A toy quadcopter's cell is changed by hand through a door that closes the belly and tail. From the seam's centre, nose toward +Y, the hinge axis runs across at y -16, z -23.6, in cradles 2.85 mm wide that end at x ±22. The cradles are open upward: the door is laid in from inside the shell, and the battery tray then caps its pins. The opening is 34.9 mm wide and its top is at z -7.6. There the shell has a ledge, with its face at y -53.6 and top at z -5.4, in a window 9 mm wide whose front wall is at y -51.75 up to z -6.5.

The door keeps the 17 g cell, which ends at y -18.5, in place through a 1 m fall. It supports a loose connector that measures 10.2 mm along Y, centred at y -41.5 with its underside at z -17.6. It also holds a camera socket of 6.8 x 4.6 x 3.3 mm, facing aft at y -35, and takes the camera's tongue in a 7 x 1.3 mm slot at z -25.9. We need 60,000 a year.

Hinge, latch and camera mount can all be one moulding, so nothing gets lost. ABS is springy enough for the latch and stiff enough for the rest. The skin follows the hull at 1.2 mm.

Two 2.6 mm pins turn in the cradles with 0.25 mm of play. Two slits free a latch tab 9.6 mm wide, thinned to 0.95 mm. Its hook reaches 0.7 mm over the ledge, 9.4 mm above the slits' roots, so opening strains the tab by about 3 x 0.7 x 0.95 / (2 x 9.4²) = 1.1 %. The shoulder is square, so a pull on the door doesn't cam it open. The window's front wall stops the hook after about 1 mm, before a hard thumb overbends it.

Slits and camera opening weaken the skin, so two ribs run past them at x ±7. Their tops are shaped to cradle the connector. Two rounded stops, 5 mm wide, stand 0.5 mm behind the cell and push it home as the door shuts.

The model, in FreeCAD:

```python
"""Battery door."""

import math
import FreeCAD as App
import Part
from FreeCAD import Vector

WALL = 0.9  # the thinnest ABS that fills
DRAFT = 0.75
BELLY = [(-22.7, 26.5, 36.5, 37.5), (-21.8, 29.2, 40.8, 41.6), (-19.9, 32.9, 44.7, 45.4), (-16.8, 37.2, 48.2, 49.8), (-12.5, 40.3, 51.1, 53.7), (-7.5, 41.8, 52.8, 55.7), (-2.2, 42.4, 53.4, 56.4)]
BELLY_FULLNESS = 5
BELLY_Z = BELLY[0][0]
FLOOR_Z = BELLY_Z + WALL
COLUMN_DRAFT = 0.55
DOOR_WIDTH = 34.4
DOOR_TOP_Z = -7.7
DOOR_CORNER = 4
HINGE_Y, HINGE_Z, HINGE_PIN_D, HINGE_PIN_END, KNUCKLE_D, DOOR_RIM = -16, -23.6, 2.6, 21.5, 3.2, 2.5
DOOR_WALL, DOOR_FRONT_Y, DOOR_RIB_Z, WIRE_GUIDE = 1.2, HINGE_Y + 0.5, -17.6, (-13.9, -26.5)
CELL_STOP, CELL_STOP_Z = (5, 1.5), -13.5
KNUCKLE_TOP = BELLY_Z + DOOR_WALL - HINGE_Z
LATCH_WIDTH, LATCH_SLIT, LATCH_TOP_Z = 9.6, 1.0, -8.4
LATCH_ROOT_Y, LATCH_ROOT_Z = -51.4, -14.8
HOOK_WIDTH, LEDGE_Y, LEDGE_Z, CATCH = 8, -53.6, -5.4, 0.7
LATCH_HOOK = [(-53.8, -10.8), (-54.9, LATCH_TOP_Z), (LEDGE_Y + 0.2, LEDGE_Z), (LEDGE_Y - CATCH, LEDGE_Z), (-54.1, -4.9), (-52.7, -2.9), (-52, -2.6), (-51.8, -3.2), (-52.3, -5.5), (-53.75, LATCH_TOP_Z)]
LATCH_GRIP = [(-55, LATCH_TOP_Z), (-56.3, LATCH_TOP_Z), (-56.1, -9.5), (-54, -10.9)]
PORT_D, PORT_Y, PORT_FRONT_Y = 12, -39, -35
BRACKET = [(-7.4, BELLY_Z + 0.3), (-5.2, -28), (5.2, -28), (7.4, BELLY_Z + 0.3)]
BRACKET_SLOT = (7, 1.3)
BRACKET_SLOT_Z = -25.9
HUMP_LENGTH = 5.8
CAMERA_SOCKET = (6.8, 4.6, 3.3)
CAMERA_SOCKET_Z = -24.1
CELL = (25, 43, 8.5)
CELL_Y = 3
RAIL_X = 7
CELL_TAIL_Y, CELL_PLAY = CELL_Y - CELL[1] / 2, 0.5
SUPPLY_SOCKET = (10.2, 9.7, 5.2)
SUPPLY_Y = -41.5
FAR = 170


def rib(size, root, tip, *places, draft=DRAFT):
    """Ribs, pads or pockets of that size in plan at height root, narrowing toward height tip."""
    x, y = size[0] / 2, size[1] / 2
    inset = abs(tip - root) * math.tan(math.radians(draft))
    (low, a), (high, b) = sorted([(root, 0), (tip, inset)])
    # a wedge narrows along Y, so it is stood up
    wedge = Part.makeWedge(a - x, low, a - y, b - y, b - x, x - a, high, y - a, y - b, x - b)
    wedge.rotate(Vector(0, 0, 0), Vector(1, 0, 0), 90)
    return Part.makeCompound([wedge.translated(Vector(px, py, 0)) for px, py in places])


def profile(points, x, width):
    """A prism with that outline in Y and Z, from x toward +X."""
    corners = [Vector(x, y, z) for y, z in points]
    return Part.Face(Part.makePolygon(corners + corners[:1])).extrude(Vector(width, 0, 0))


def rounded_bar(width, height, radius, x, bottom, front, length):
    """A bar centred on x, with rounded corners, that runs from front toward -Y."""
    bar = Part.makeBox(width, length, height, Vector(x - width / 2, front - length, bottom))
    return bar.makeFillet(radius, [e for e in bar.Edges if e.BoundBox.YLength > length / 2])


def both_sides(x, y):
    return [(x, y), (-x, y)]


def belly_ring(z, half_width, nose, tail, count=48):
    points = []
    for k in range(count):
        c, s = math.cos(k * math.tau / count), math.sin(k * math.tau / count)
        out = (abs(c) ** BELLY_FULLNESS + abs(s) ** BELLY_FULLNESS) ** (-1 / BELLY_FULLNESS)
        points.append(Vector(half_width * c * out, (nose if s > 0 else tail) * s * out, z))
    curve = Part.BSplineCurve()
    curve.interpolate(Points=points, PeriodicFlag=True, Parameters=[float(k) for k in range(count + 1)])
    return Part.Wire(curve.toShape())


def belly(depth):
    """The hull that holds the cell, that far under the skin."""
    rings = []
    for k, (z, *sizes) in enumerate(BELLY):
        a, b = BELLY[max(k - 1, 0)], BELLY[min(k + 1, len(BELLY) - 1)]
        slopes = [math.atan2(b[0] - a[0], b[i] - a[i]) for i in (1, 2, 3)]
        rings.append(belly_ring(z + depth, *(size - depth * math.tan(slope / 2) for size, slope in zip(sizes, slopes))))
    return Part.makeLoft(rings, True, False, False, 8)


def door_outline():
    """The door as seen from the tail, drawn forward to the hinge."""
    outline = rounded_bar(DOOR_WIDTH, 40, DOOR_CORNER, 0, DOOR_TOP_Z - 40, DOOR_FRONT_Y, 60)
    for x, z in both_sides((LATCH_WIDTH + LATCH_SLIT) / 2, LATCH_ROOT_Z):
        outline = outline.cut(rounded_bar(LATCH_SLIT, 10, 0.4, x, z, DOOR_FRONT_Y, 60))
    width = LATCH_WIDTH + LATCH_SLIT
    outline = outline.cut(Part.makeBox(width, 60, 10, Vector(-width / 2, DOOR_FRONT_Y - 60, LATCH_TOP_Z)))
    hinges = rib((DOOR_RIM, KNUCKLE_D), FLOOR_Z + 1, FLOOR_Z - 15, *both_sides((DOOR_WIDTH - DOOR_RIM) / 2, HINGE_Y), draft=0)
    return outline.fuse(hinges).removeSplitter()


def bracket_slot(front, length):
    width, height = BRACKET_SLOT
    return rounded_bar(width, height, 0.4, 0, BRACKET_SLOT_Z - height / 2, front, length)


def bracket(y, length):
    """A lug under the belly that the optional camera hooks into."""
    corners = [Vector(x, y + length / 2, z) for x, z in BRACKET]
    lug = Part.Face(Part.makePolygon(corners + corners[:1])).extrude(Vector(0, -length, 0))
    return lug.common(rib((20, length), BRACKET[0][1], BRACKET[1][1] - 1, (0, y), draft=1.5))


def camera_port():
    port = Part.makeCylinder(PORT_D / 2, 15, Vector(0, PORT_Y, -30))
    return port.cut(rib((FAR, 20), -31, -14, (0, PORT_FRONT_Y + 10), draft=0))


def socket_pocket():
    return rib((CAMERA_SOCKET[0] + 0.1, CAMERA_SOCKET[1] + 1), CAMERA_SOCKET_Z, FLOOR_Z + 3, (0, PORT_FRONT_Y + CAMERA_SOCKET[1] / 2 - 0.5), draft=0)


def knuckle(side):
    x, r = side * (DOOR_WIDTH / 2 - DOOR_RIM), KNUCKLE_D / 2
    back, front = Vector(x, HINGE_Y - r, HINGE_Z), Vector(x, HINGE_Y + r, HINGE_Z)
    up = Vector(0, 0, KNUCKLE_TOP)
    outline = Part.Wire([
        Part.Arc(back, Vector(x, HINGE_Y, HINGE_Z - r), front).toShape(),
        Part.LineSegment(front, front + up).toShape(),
        Part.LineSegment(front + up, back + up).toShape(),
        Part.LineSegment(back + up, back).toShape(),
    ])
    return Part.Face(outline).extrude(Vector(side * DOOR_RIM, 0, 0))


def hinge_pin(side):
    pin = Part.makeCylinder(HINGE_PIN_D / 2, HINGE_PIN_END - DOOR_WIDTH / 2, Vector(side * DOOR_WIDTH / 2, HINGE_Y, HINGE_Z), Vector(side, 0, 0))
    return pin.makeChamfer(0.3, [e for e in pin.Edges if abs(e.CenterOfMass.x) > HINGE_PIN_END - 0.1])


skin = belly(0)
rims = skin.translated(Vector(0, -0.5, -0.6))
rims = rims.common(rib((DOOR_RIM + 1, 45), DOOR_TOP_Z + 1, -40, *both_sides((DOOR_WIDTH - DOOR_RIM + 1) / 2, HINGE_Y - 22.5), draft=0))

# the latch is thinner than the door
relief = belly(WALL + 0.05).common(rib((LATCH_WIDTH + LATCH_SLIT, 20), LATCH_ROOT_Z, 0, (0, LATCH_ROOT_Y), draft=0))

stop_y, front, back = CELL_TAIL_Y - CELL_PLAY - CELL_STOP[1] / 2, SUPPLY_Y + SUPPLY_SOCKET[0] / 2 + 0.3, SUPPLY_Y - SUPPLY_SOCKET[0] / 2 - 0.3
crest = [(stop_y, CELL_STOP_Z - 0.8), (stop_y - 8, DOOR_RIB_Z), (front + 2.5, DOOR_RIB_Z), (front + 2.3, DOOR_RIB_Z + 1.2), (front + 1.2, DOOR_RIB_Z + 1.2), (front, DOOR_RIB_Z),
         (back, DOOR_RIB_Z), (back - 3, LATCH_ROOT_Z + 2), (-56, LATCH_TOP_Z - 0.5)]

# they stiffen the door past the camera's port and the latch's slits, and cradle the cell's plug
ribs = rib((DOOR_WALL + 0.25, 80), BELLY_Z, DOOR_TOP_Z, *both_sides(RAIL_X, SUPPLY_Y), draft=COLUMN_DRAFT)
ribs = ribs.common(profile([*crest, (crest[-1][0], BELLY_Z), (stop_y, BELLY_Z)], -DOOR_WIDTH / 2, DOOR_WIDTH))
ribs = ribs.common(belly(WALL))

# broad and round, they push the cell home and keep it there
stops = rib(CELL_STOP, FLOOR_Z, CELL_STOP_Z, *both_sides(RAIL_X, stop_y))
stops = stops.makeFillet(0.6, [e for e in stops.Edges if e.CenterOfMass.z > FLOOR_Z + 1])

door = skin.fuse(rims).removeSplitter()
door = door.common(door_outline())
door = door.cut(belly(DOOR_WALL))
door = door.cut(relief).removeSplitter()
for side in (1, -1):
    door = door.fuse(knuckle(side)).removeSplitter()
    door = door.fuse(hinge_pin(side)).removeSplitter()
door = door.fuse(profile(LATCH_HOOK, -HOOK_WIDTH / 2, HOOK_WIDTH)).removeSplitter()
door = door.fuse(profile(LATCH_GRIP, -3.3, 6.6)).removeSplitter()
door = door.fuse(bracket(PORT_FRONT_Y + HUMP_LENGTH / 2, HUMP_LENGTH)).removeSplitter()
door = door.fuse(ribs).fuse(stops).removeSplitter()
door = door.fuse(rib((DOOR_WALL + 0.3, 4), FLOOR_Z, DOOR_RIB_Z + 2.4, WIRE_GUIDE)).removeSplitter()  # keeps the camera's wires out of the cell's way
for hole in (camera_port(), socket_pocket(), bracket_slot(PORT_FRONT_Y + HUMP_LENGTH + 1, HUMP_LENGTH + 2)):
    door = door.cut(hole)

result = door.removeSplitter()
Part.show(result)
```
